A touch screen sits in a folded steel shell on the front edge of an instrument's base; this part closes the shell's right end and carries it. Measure from the corner where the planes of front wall and deck would meet. The base cuts that corner off at 45°, 30 mm each way, with bends of 2.4 mm outside radius. Its screws, M3, come through the wall 58 mm below the corner and up through the deck 44 mm behind it, both 9.5 mm outside the shell's end. The shell's end has corners at 46 mm in front and 53 below, 29 in front and 71 below, 4 in front and 71 below, 51 behind and 2 above, and 30 behind and 23 above. Its M3 nuts lie 24.6 in front and 43.6 below, and 29.1 behind and 10.1 above. Fingers press the screen with up to 30 N, half of it here. Wet hands and detergent are usual, and 150 a year are wanted.

Pressing the screen pushes the cheek back and down, onto wall and deck. It therefore rests on those two faces only, so that an error in the base's fold can't make it rock. Its own slope runs from 28 mm below the corner to 28 mm behind it, and clears the base's slope by 1.4 mm. At 29 mm it would still clear the slope by 0.7 mm, but its hollow corners would overlap the base's bends by 0.03 mm, and it would ride on them. At 28 mm the hollows start 30.5 mm from the corner and the bends 31.0 mm, so it clears the bends too. The screws only hold it on.

The outline stands between 1.4 and 4 mm beyond the shell, which hides the cut sheet edge. Black acetal resists detergent, needs no coating and takes threads. It is milled from plate: at 150 a year a mould wouldn't pay.

At 19 mm thick it leaves 8 mm of material on each side of the M3 threads, which are 8 mm deep in 10 mm holes. Two 3.6 mm holes run right through for the shell's screws. The two hollow corners have a radius of 6 mm, so a stout 12 mm cutter can go round; the outer corners have 2 mm, and both faces a 0.8 mm chamfer for the hand.

The part in build123d (millimetres):

```python
"""Pod cheek. x to the right from the middle of its thickness, y back from the front wall, z up; the corner where wall and deck would meet lies at y 0, z 90."""

import math
from build123d import *

DOWN = (0, 0, -1)
RIGHT = (1, 0, 0)
BACK = (0, 1, 0)
SIDES = (-1, 1)
CUT = Mode.SUBTRACT


def seat(point, normal):
    """A place on a face, its z pointing out of that face."""
    return Location(Plane(point, x_dir=BACK if abs(normal[0]) == 1 else RIGHT, z_dir=normal))


def spot(place, x=0, y=0, z=0):
    return (place * Pos(x, y, z)).position


SHEET = 1.2
CLEAR = {3: 3.6, 4: 4.8, 6: 7}  # ISO 273 coarse, for a welded and coated housing
PORT = 10
PORT_CHAMFER = 0.3
DRILL_POINT = 118
WALL_TOP, SLOPE = 60, 30
DECK = WALL_TOP + SLOPE
FASCIA = (0, -1, 1)
POD = seat((0, -8, 75), FASCIA)
POD_HALF = 84
CHEEK_T, CHEEK_R, CHEEK_EDGE = 19, 2, 0.8
CHEEK = [(-49, 36), (-30, 17), (0, 17), (0, WALL_TOP + 2), (SLOPE - 2, DECK), (54, DECK), (54, 95), (35, 114), (29, 114)]  # the hollow corners clear the base's bends
CHEEK_HOLLOW_R, CHEEK_THREAD = 6, 8
POD_SCREWS = [seat(spot(POD, s * (POD_HALF + CHEEK_T), v, -8.5), (s, 0, 0)) for s in SIDES for v in (-32, 44)]
CHEEK_SCREWS = [p for s in SIDES for x in [s * (POD_HALF + CHEEK_T / 2)] for p in (seat((x, SHEET, 32), BACK), seat((x, 44, DECK - SHEET), DOWN))]


def outline(plane, points):
    """A closed outline; a third number rounds that corner."""
    with BuildSketch(plane) as sketch:
        Polygon(*[p[:2] for p in points], align=None)
        for p in points:
            if len(p) > 2:
                fillet(sketch.vertices().sort_by_distance(p[:2])[0], p[2])
    return sketch.sketch


def turned(points, place=Location(), mode=Mode.ADD):
    """Revolves (radius, height) points about the z of place."""
    revolve(outline(Plane(place * Location(Plane.XZ)), points), Axis(place), mode=mode)


def pierce(places, d, reach=5):
    with Locations(*places):
        Hole(d / 2, reach)


def point_of(d):
    return d / 2 / math.tan(math.radians(DRILL_POINT / 2))


def drilled(place, d, depth, thread=0, thread_depth=0):
    """A blind hole that ends in the drill's point, tapped if a thread is given; a port's mouth is chamfered."""
    lead = [(thread / 2 + PORT_CHAMFER, 0), (thread / 2, -PORT_CHAMFER)] if thread >= PORT else [(thread / 2, 0)]
    mouth = [*lead, (thread / 2, -thread_depth), (d / 2, -thread_depth)] if thread else [(d / 2, 0)]
    turned([(0, 0), *mouth, (d / 2, -depth), (0, -depth - point_of(d))], place, CUT)


def on_side(places, side):
    return [p for p in places if p.position.X * side > 0]


def cheek_outline():
    return outline(Plane.YZ, [(*p, CHEEK_HOLLOW_R if k in (3, 4) else CHEEK_R) for k, p in enumerate(CHEEK)])


def cheek_holes():
    """The two holes for the shell's screws, and the two threads that hold the cheek to the base."""
    middle = Pos(-POD_HALF - CHEEK_T / 2, 0, 0)
    return [middle * p for p in on_side(POD_SCREWS, 1)], [middle * p * Pos(0, 0, -SHEET) for p in on_side(CHEEK_SCREWS, 1)]


through, tapped = cheek_holes()
section = cheek_outline()
with BuildPart() as cheek:
    extrude(section, CHEEK_T / 2, both=True)
    chamfer(cheek.faces().filter_by(Axis.X).edges(), CHEEK_EDGE)
    pierce(through, CLEAR[3], CHEEK_T + 1)
    for place in tapped:
        drilled(place, 2.5, CHEEK_THREAD + 2, 3, CHEEK_THREAD)

result = cheek.part
```
